Two halves on a small gripper hold a rubber wire seal, 5.4 mm across its ribs and 7.8 mm long. I need the left one.

A pin pushes the seal in from a loader behind. The gripper then drops 40 mm to the wire, which is pushed through the seal from the front. The halves open 2 mm each, and the lead leaves forward with its seal.

Datum: the seal's axis with the gripper shut, and the loader's front face.

- Finger: outer face 9.5 mm left of the axis, 5 mm wide, centred 9 mm before the loader. Its tip is 10 mm above the axis, its M3 threads 13 and 19 mm.
- Gripper body: 23 mm above the axis.
- Wire funnel, met at the bottom: 11 mm before the loader, up to 9 mm above the axis.

The gripper's spring shuts with 7 N. Setters change the halves with the seal type. 120 a year.

The seal has to be held firmly enough to travel, then let go without being dragged. With its fellow this half forms a 5.2 mm bore, which squeezes the 5.4 mm ribs by 0.2 mm. Opened by 2 mm, the edges of the half-bore stand 3.3 mm from the axis, 0.6 mm clear of the ribs. A 45° mouth, 7 mm wide at the rear face, gathers the seal as the pin pushes it in.

The body is 10 mm thick, which leaves 0.5 mm to the loader and 0.5 mm to the funnel.

A 3.5 mm plate rises along the finger's outside, so both screws are reached from the left. Their holes lie only 1.5 mm from the body's front plane and would break out of it. The plate is therefore up to 2.5 mm wider to the front, but only above the funnel's top, so that it passes over the funnel.

It is milled from C45 from both sides and nickel-plated.

The part in OpenSCAD (millimetres):

```openscad
// Left holder half, drawn open, at the top of its 40 mm travel.
// The seal's axis is at x = 0, z = 40, and the loader's front face at y = -6;
// the half-bore stands 2 mm to the left of the axis, and moves onto it when the gripper shuts.

$fn = 96;

PLAY = 0.05;
LIFT_STROKE = 40;

// parallel gripper 10; the fingers are drawn open
GRIPPER_GUIDE_TOP = 43;
GRIPPER_TIP = 56;
GRIPPER_FINGER = [7.5, 11.5];
GRIPPER_HOLES = [47, 53];
GRIPPER_STROKE = 2;

FINGER_PLATE = 3.5;  // thickness of what is screwed to a finger
HOLDER_Y = [-16.5, -6.5];
SEAL_BORE = 5.2;
ARM_ELBOW = 106;
SEAL_MOUTH = 7;
HOLDER_GRIPPER_Y = -15;
SCREW_HOLE = 3.4;
KNEE_RADIUS = 3.2;

eps = 0.01;

// At a bore's rear mouth.
module lead_in_cone(centre, face) {
    depth = SEAL_MOUTH / 2;
    translate([centre[0], face - depth, centre[1]])
        rotate([-90, 0, 0])
            cylinder(h = depth + eps, r1 = 0, r2 = depth + eps);
}

// The plate on the finger, seen along x: y to the right, z up.
module finger_profile(front, back, knee, top) {
    leg = KNEE_RADIUS * tan(22.5);
    polygon(concat(
        [
            [front, knee - 2],
            [back, knee - 2],
            [back, top],
            [front - 2.5, top],
            [front - 2.5, knee + 3.5]
        ],
        [for (a = [45 : -3 : 0])
            [front - KNEE_RADIUS * (1 - cos(a)), knee + 1 - leg + KNEE_RADIUS * sin(a)]]
    ));
}

// Shut, the two halves grip the seal by its ribs; they open to let it go on the wire.
module holder_half() {
    centre = [GRIPPER_STROKE, LIFT_STROKE];
    knee = ARM_ELBOW - GRIPPER_TIP - 0.5;
    top = ARM_ELBOW - GRIPPER_GUIDE_TOP - 0.5;
    inside = GRIPPER_FINGER[1];
    outside = inside + FINGER_PLATE;
    front = HOLDER_Y[0];
    back = HOLDER_Y[1];

    difference() {
        union() {
            translate([GRIPPER_STROKE + PLAY, front, LIFT_STROKE - 8])
                cube([outside - GRIPPER_STROKE - PLAY, back - front, knee - LIFT_STROKE + 8]);
            translate([inside, 0, 0])
                rotate([90, 0, 90])
                    linear_extrude(height = FINGER_PLATE)
                        finger_profile(front, back, knee, top);
        }

        for (z = GRIPPER_HOLES)
            translate([inside - eps, HOLDER_GRIPPER_Y, ARM_ELBOW - z])
                rotate([0, 90, 0])
                    cylinder(h = FINGER_PLATE + 2 * eps, d = SCREW_HOLE);

        translate([centre[0], front - eps, centre[1]])
            rotate([-90, 0, 0])
                cylinder(h = back - front + 2 * eps, d = SEAL_BORE);

        lead_in_cone(centre, back);
    }
}

mirror([1, 0, 0])
    holder_half();
```
